Please design the driven wheel of a micro servo's only gear stage. It slows a very fast motor by about 3.6:1 and turns a leadscrew.

Datum is the screw's free end, with distances counted inward. The wheel sits on a knurled 0.60 mm seat from 0 to 1.25 mm, where a 0.68 mm journal begins, and is pressed on until it is flush with the screw's end. A bush flange stands at 1.6 mm and must not be touched. The pinion has 8 teeth, module 0.2, 20° pressure angle, profile shift +0.45, outside diameter 2.1 mm, and spans -0.6 to 1.4 mm. Its axis is 3.70 mm away. A pushrod passes over the wheel, so nothing may reach 3.05 mm from the screw's axis.

Stall torque is 0.49 mN m; speed reaches 25,000 rpm. The stage is open, with no lubricant, and may be damp. We build 100,000 a year.

Centre distance and module fix the tooth count: 2 x 3.70 / 0.2 = 37, less 8, leaves 29, a ratio of 3.625. A shift of -0.45 balances the pinion's +0.45 and keeps the 3.70 mm centres. The outside diameter is 6.0 mm, 0.05 mm inside the pushrod's limit.

At stall the teeth carry 0.49 / 2.9 = 0.17 N, so moulded PA6 with a 1.0 mm face is enough. It runs dry and adds little inertia.

A 2.4 mm hub stands 0.25 mm beyond the teeth, on the side toward the bush. It stretches the straight bore to 1.15 mm of the 1.25 mm seat, the countersink taking the rest, and still leaves 0.35 mm to the flange. The bore is 0.55 mm, so the 0.60 mm knurl bites into the plastic. A countersink at the hub's end starts the screw straight, and a 0.2 mm fillet joins hub and web.

The model, in CadQuery:

```python
"""Gear."""

import math
import cadquery as cq

MODULE, PRESSURE_ANGLE, SHIFT, BACKLASH, ROOT_R = 0.2, 20, 0.45, 0.04, 0.06
GEAR_TEETH = 29
GEAR_OD = 6.0
GEAR_FACE = 1.0
GEAR_HUB_D, GEAR_HUB_L = 2.4, 0.25
GEAR_GRIP = 0.05
LEAD_IN = 0.1
SEAT_D, SEAT_L = 0.6, GEAR_FACE + GEAR_HUB_L  # knurled gear seat


def spur_outline(teeth, outside, shift):
    """Involute teeth, the first on +x."""
    angle = math.radians(PRESSURE_ANGLE)
    pitch = MODULE * teeth / 2
    base, root, tip = pitch * math.cos(angle), pitch - MODULE * (1.25 - shift), outside / 2
    involute = lambda a: math.tan(a) - a
    thick = MODULE * (math.pi / 2 + 2 * shift * math.tan(angle)) - BACKLASH / 2
    half = lambda r: thick / (2 * pitch) + involute(angle) - involute(math.acos(min(base / r, 1)))
    polar = lambda r, a: (r * math.cos(a), r * math.sin(a))
    step = 2 * math.pi / teeth

    # the root fillets run from the root circle to the radial foot of each flank
    turn = math.asin(ROOT_R / (root + ROOT_R))
    foot = (root + ROOT_R) * math.cos(turn)
    radii = [foot + (tip - foot) * k / 6 for k in range(7)]

    def fillet_middle(corner, center):
        """Point of the root fillet nearest to the sharp corner."""
        c = cq.Vector(*polar(root + ROOT_R, center))
        p = cq.Vector(*polar(root, corner))
        return (c + (p - c).normalized() * ROOT_R).toTuple()[:2]

    outline = cq.Workplane("XY").moveTo(*polar(foot, -half(foot)))
    for middle in (k * step for k in range(teeth)):
        leave, enter = middle + half(root), middle + step - half(root)
        outline = (
            outline
            .spline([polar(r, middle - half(r)) for r in radii[1:]], includeCurrent=True)
            .threePointArc(polar(tip, middle), polar(tip, middle + half(tip)))
            .spline([polar(r, middle + half(r)) for r in radii[-2::-1]], includeCurrent=True)
            .threePointArc(fillet_middle(leave, leave + turn), polar(root, leave + turn))
            .threePointArc(polar(root, middle + step / 2), polar(root, enter - turn))
            .threePointArc(fillet_middle(enter, enter - turn), polar(foot, enter))
        )
    return outline.close()


gear = spur_outline(GEAR_TEETH, GEAR_OD, -SHIFT).extrude(GEAR_FACE)
hub = cq.Workplane("XY").circle(GEAR_HUB_D / 2).extrude(SEAT_L)
hub_reach = GEAR_HUB_D / 2 + 0.1
gear = (
    gear.union(hub)
    .edges(
        cq.selectors.BoxSelector(
            (-hub_reach, -hub_reach, GEAR_FACE - 0.1),
            (hub_reach, hub_reach, GEAR_FACE + 0.1),
            boundingbox=True,
        )
    )
    .fillet(0.2)
)

result = (
    gear.faces(">Z")
    .workplane(origin=(0, 0, SEAT_L))
    .cskHole(SEAT_D - GEAR_GRIP, SEAT_D - GEAR_GRIP + 2 * LEAD_IN, 90)
)
```
